The belt of a robot's lift is tightened by an M5 set screw that pushes down on the top of the mast, 1 mm beside its middle, with up to 250 N. The mast is a 20 x 40 mm hollow profile whose centre is an open cavity, 12 mm long in the 40 mm direction, so the screw needs something to stand on. Two bores, 10 mm to each side of the middle, are tapped M5, 10 mm deep. Cheek plates slide along both 20 mm wide sides of the mast while the belt is tightened, and a pulley's flange turns 9.5 mm above its end. Water and pesticide reach it; 20 are needed a year.

With nothing there, the set screw would drop into the cavity. A small flat plate bridges it, laser cut from 3 mm stainless 304, which the screw's tip marks less than aluminium and which needs no coating.

Taken as a beam over the 12 mm cavity, the plate sees 250 x 12 / 4 = 750 Nmm. With 19 x 3² / 6 = 28.5 mm³ that is 26 MPa, so 3 mm is ample.

It measures 39 x 19 mm, half a millimetre inside the mast all round, and the cheeks slide past without catching. Two 5.5 mm holes, 20 mm apart, take M5 button heads. Plate and heads together stand 5.75 mm high, which leaves 3.7 mm below the pulley.

The part in CadQuery (millimetres):

```python
"""Mast cap."""

import cadquery as cq

CLEAR = {3: 3.4, 4: 4.5, 5: 5.5, 6: 6.6, 8: 9}  # clearance holes by thread
CELL = 20
MAST_WIDTH = 40
MAST_CAP_T = 3


def make_mast_cap():
    """The belt's jack screw bears on it"""
    return (
        cq.Workplane("XY")
        .box(MAST_WIDTH - 1, CELL - 1, MAST_CAP_T, centered=(True, True, False))
        .edges("|Z")
        .fillet(2)
        .faces(">Z")
        .workplane(origin=(0, 0, MAST_CAP_T))
        .pushPoints([(-CELL / 2, 0), (CELL / 2, 0)])
        .hole(CLEAR[5])
    )


result = make_mast_cap()
```
